Fitters reach the connectors and earth screws inside a welding positioner's pedestal through an opening in its back. The opening has to be closed in use.

What is given, from the opening's centre:

- Opening 180 mm wide and 410 mm high, with 30 mm corner radii, in a flat painted steel wall 10 mm thick.
- Six M5 threads in the wall, 103 mm either side of centre, at mid height and 195 mm above and below. The screws are M5 x 10 with button heads.
- The wall is flat for 123 mm either side. It ends 250 mm above, and sockets begin 283 mm below.
- No load beyond handling and an occasional knock.
- Grinding dust and spatter outside; no sharp edges for the hands that remove it.
- 40 a year.

A flat plate is enough, as the wall is flat and carries the structure's loads itself. I use 3 mm DC01 sheet, laser cut and painted, with its edges broken for the hands.

At 230 x 460 mm it laps the opening by 25 mm all round. The screw line runs about midway along that lap at the sides: 13 mm from the opening and 12 mm from the cover's edge. It also stays on the flat of the wall, with 8 mm to spare at each side.

The 5.5 mm holes give the six screws room for the position of the wall's threads. Through 3 mm of sheet, an M5 x 10 screw still has 7 mm of thread in the wall. The corners are rounded to 25 mm. There are no bends, so after the laser the cover needs only its edges broken and paint.

The model, in build123d:

```python
"""Service cover."""

from build123d import *

def both_sides(points):
    """Each point and its mirror image across the sketch's upright axis."""
    return [(side * u, v) for u, v in points for side in (-1, 1)]


CLEAR = {4: 4.5, 5: 5.5, 6: 6.6, 8: 9, 10: 11, 12: 13.5, 16: 17.5, 20: 22}
COVER_T, COVER_M = 3, 5
SERVICE_COVER = (230, 460)
SERVICE_SCREWS = both_sides([(103, v) for v in (-195, 0, 195)])


def window(size, radius, at=(0, 0)):
    """A rectangle with round corners."""
    with BuildSketch() as sketch:
        with Locations(at):
            RectangleRounded(*size[:2], radius)
    return sketch.sketch


def bore(d, depth):
    """A plain hole from z = 0 down."""
    return Solid.make_cylinder(d / 2, depth, Plane((0, 0, -depth)))


def holes(tool, points, face):
    """Cuts the tool at each point of a face, which is a plane or the height of a top face."""
    plane = face if isinstance(face, Plane) else Plane.XY.offset(face)
    add([plane * Pos(u, v) * tool for u, v in points], mode=Mode.SUBTRACT)


size = SERVICE_COVER
screws = SERVICE_SCREWS

with BuildPart() as part:
    extrude(window(size, 25), COVER_T)
    holes(bore(CLEAR[COVER_M], COVER_T), screws, COVER_T)

result = part.part
```
